The upper drive of a travelling head needs a cover against splashes and hands; 40 a year. x runs from the machine's left side, y from its front edge to the rear, z up from the floor plate.

- Two cheeks carry it: x = 1.5 to 11.5 and 748.5 to 758.5, y = 287 to 377, tops at z = 535.
- Back panel: outer face at y = 378.5. M4 threads behind it at x = 6.5 and 753.5, z = 492 and 526.
- Inside: a carriage from y = 296 on, with its lower face at z = 457, and a cable chain up to z = 535. The chain lies on a shelf that runs from cheek to cheek, its front edge at z = 500 to 516; chain and shelf begin at y = 292.
- In front: motors in square collars pass, the collars as far back as y = 279.
- Below: the arm passes under the front edge. Its top is at z = 449 back from y = 290, and rises at 45° in front of that, to z = 457 at y = 282.
- An earth strap ends under the top, at x = 736, y = 300.

It comes off for service.

I make it a box that is open below, from one blank of 1.5 mm DC01, laser cut, folded and powder coated. At 761 mm long it is far too big to mould for 40 a year.

The front face stands at y = 285, 6 mm behind the passing collars. It reaches down to z = 456, which hides the carriage, and its rounded lower edge clears the arm's slope by 2.4 mm. Its lower edge turns inward by 6.5 mm. That lip stiffens the long edge and keeps splashes out, and it ends 4.5 mm before the carriage. It can't be deeper: when the hood is lifted off, the lip passes the chain and its shelf with only 0.5 mm to spare.

Front and sides stand 0.5 mm off the cheeks, room for the coat and the scatter of the folds. Only the rear skirt, 56 mm deep, lies against the back panel, and four M4 screws there hold the hood, so no screw shows in front. The top has no holes: the earth strap's stud is welded on inside. The corners are left open at the bends, so that each flange folds freely.

CAD program (CadQuery, mm):

```python
"""Hood. Its rear skirt lies on the back panel; the others stand off the uprights, for the coats and the folds' scatter."""

import cadquery as cq

CLEAR = {2.5: 2.9, 3: 3.4, 4: 4.5, 5: 5.5}
SHEET = 1.5
BEND = 2 * SHEET  # outside radius
SEAM = 0.5
WIDTH = 760
HEIGHT = 538
BACK_Y = 377  # inner face of the back panel
REAR_Y = BACK_Y + SHEET
TOWER_Y = 287  # front of the uprights
HOOD_Z = 456
HOOD_LIP = 6.5
HOOD_SKIRT = 56
UPRIGHT_T = 10
INSIDE_X = (SHEET + UPRIGHT_T, WIDTH - SHEET - UPRIGHT_T)
UPRIGHT_X = (SHEET + UPRIGHT_T / 2, WIDTH - SHEET - UPRIGHT_T / 2)
HOOD_SCREW_Z = (492, 526)


def slab(xs, ys, zs):
    """A block between two x, two y and two z."""
    return cq.Workplane("XY", origin=(min(xs), min(ys), min(zs))).box(
        abs(xs[1] - xs[0]), abs(ys[1] - ys[0]), abs(zs[1] - zs[0]), centered=False
    )


def channel(plane, low, high, low_z, high_z, length):
    """The top with a wall bent down at each side, to low_z and high_z."""
    return (
        plane.moveTo(low, low_z)
        .lineTo(low, HEIGHT - BEND)
        .tangentArcPoint((low + BEND, HEIGHT), relative=False)
        .lineTo(high - BEND, HEIGHT)
        .tangentArcPoint((high, HEIGHT - BEND), relative=False)
        .lineTo(high, high_z)
        .lineTo(high - SHEET, high_z)
        .lineTo(high - SHEET, HEIGHT - BEND)
        .tangentArcPoint((high - BEND, HEIGHT - SHEET), relative=False)
        .lineTo(low + BEND, HEIGHT - SHEET)
        .tangentArcPoint((low + SHEET, HEIGHT - BEND), relative=False)
        .lineTo(low + SHEET, low_z)
        .close()
        .extrude(length)
    )


HOOD_SCREWS = [(x, z) for x in UPRIGHT_X for z in HOOD_SCREW_Z]

xs, front, back = (-SEAM, WIDTH + SEAM), TOWER_Y - SEAM - SHEET, REAR_Y + SHEET
lip = (INSIDE_X[0] + 1, INSIDE_X[1] - 1)

# top with its four bends, open at the corners
hood = channel(
    cq.Workplane("YZ").workplane(offset=xs[0] + BEND),
    front, back, HOOD_Z, HEIGHT - HOOD_SKIRT, xs[1] - xs[0] - 2 * BEND,
).union(
    channel(
        cq.Workplane("XZ").workplane(offset=-(back - BEND)),
        xs[0], xs[1], HOOD_Z, HOOD_Z, back - front - 2 * BEND,
    )
)

# walls, out to the corner seams
hood = hood.union(slab(xs, (front, front + SHEET), (HOOD_Z, HEIGHT - BEND)))
hood = hood.union(slab(xs, (REAR_Y, back), (HEIGHT - HOOD_SKIRT, HEIGHT - BEND)))
for x, inward in zip(xs, (1, -1)):
    hood = hood.union(
        slab((x, x + inward * SHEET), (front + SHEET + SEAM, REAR_Y - SEAM), (HOOD_Z, HEIGHT - BEND))
    )

# lip under the front wall, with a relief at each end
hood = hood.cut(
    slab((lip[0] - SHEET, lip[1] + SHEET), (front, front + BEND), (HOOD_Z, HOOD_Z + BEND))
)
hood = hood.union(
    cq.Workplane("YZ")
    .workplane(offset=lip[0])
    .moveTo(front + HOOD_LIP, HOOD_Z + SHEET)
    .lineTo(front + BEND, HOOD_Z + SHEET)
    .tangentArcPoint((front + SHEET, HOOD_Z + BEND), relative=False)
    .lineTo(front + SHEET, HOOD_Z + 2 * BEND)
    .lineTo(front, HOOD_Z + 2 * BEND)
    .lineTo(front, HOOD_Z + BEND)
    .tangentArcPoint((front + BEND, HOOD_Z), relative=False)
    .lineTo(front + HOOD_LIP, HOOD_Z)
    .close()
    .extrude(lip[1] - lip[0])
)

# screw holes in the rear skirt
hood = hood.cut(
    cq.Workplane("XZ", origin=(0, back, 0))
    .pushPoints(HOOD_SCREWS)
    .circle(CLEAR[4] / 2)
    .extrude(SHEET)
)

result = hood
```
